Over the rear half of a robot's upper side edge goes a small white cover, here for the left as seen from in front. It continues the line of the cover ahead of it. Positions are rearward and up the side, in mm.

- The cover ahead is rounded at radius 140 about a line through (−290,1068) that rises 8° rearward, and ends at 40. A fine, even seam is wanted.
- The steel wall beneath is rolled to radius 126.5 about the same line.
- The inner rim ends in a plane 46 outside that line.
- A dark band stays visible below the line from (40,1142) to (520,1216).
- The cover ends by 500.
- Two screws in cups 14 across, at runs of 362 and 740 along the line, turned 24° and 44°.
- Hands lean on it; wiped daily. 300 a year.

To continue its neighbour, the cap takes the same 140 mm outside radius. In 4 mm ABS that leaves 9.5 mm over the steel wall, room for the cups.

It is vacuum formed. The shape is one plain curve, and at the inner rim it still leans 19° from the direction of pull, so it needs neither a split tool nor a tight corner. An injection mould would not pay at this volume.

A router trims all the edges after forming, and these cuts set the fit. The front edge lies at 41.5 mm, which makes a 1.5 mm seam. The lower edge follows the dark band, and the rear is cut square at 490 mm.

Two 14 mm holes are drilled for the cups. The screws stand 378 mm apart, and the curve between them gives the stiffness that a flat strip would lack.

The part in FreeCAD (millimetres):

```python
"""Rear cap left. It is drawn for the right side and mirrored at the end: in the result x runs forward, so the brief's rearward positions are negative; y runs up the side and z outward from the inner rim."""

import FreeCAD as App
import Part
from FreeCAD import Vector

X = Vector(1, 0, 0)
Y = Vector(0, 1, 0)
Z = Vector(0, 0, 1)

SKIN = 4  # formed covers
TOP_SLOPE = 8
SHELL_R, SHELL_SINK = 140, 46  # the shell's rounded edge, about a line that lies so far inside the seam
TOP_EDGE = App.Placement(Vector(-290, 1068, -SHELL_SINK), App.Rotation(Z, TOP_SLOPE - 90))  # y runs back along the top edge
CAP_START, CAP_END = 40, 490
BAND_TOP = [(520, 1216), (CAP_START, 1142)]


def on_shell(edge, run, angle):
    turn = App.Placement(Vector(0, run, 0), App.Rotation(Y, -angle))
    return edge * turn * App.Placement(Vector(0, 0, SHELL_R), App.Rotation())


CAP_SCREWS = [on_shell(TOP_EDGE, 362, 24), on_shell(TOP_EDGE, 740, 44)]
WELL_D = 14


def holes(shape, places, diameter, depth=30, above=3):
    """Holes along the z axes of places."""
    for place in places:
        hole = Part.makeCylinder(diameter / 2, depth + above, Vector(0, 0, -depth))
        shape = shape.cut(hole.transformed(place.toMatrix()))
    return shape


def shell_body(wall=0):
    """The shell's rounded top edge, a cylinder along TOP_EDGE."""
    body = Part.makeCylinder(SHELL_R - wall, 1000)
    along_edge = TOP_EDGE * App.Placement(Vector(0, 0, 0), App.Rotation(X, -90))
    return body.transformed(along_edge.toMatrix())


def cap_trim():
    corners = [*BAND_TOP, (CAP_START, 1400), (BAND_TOP[0][0], 1400)]
    points = [Vector(x, y, 0) for x, y in corners]
    return Part.Face(Part.makePolygon(points + points[:1]))


def make_rear_cap():
    cap = shell_body().cut(shell_body(SKIN))
    cap = cap.common(cap_trim().extrude(Vector(0, 0, 120)))
    start = CAP_START + 1.5
    cap = cap.common(Part.makeBox(CAP_END - start, 400, 120, Vector(start, 1000, 0)))
    return holes(cap, CAP_SCREWS, WELL_D, 8)


result = make_rear_cap().mirror(Vector(0, 0, 0), X)
Part.show(result)
```
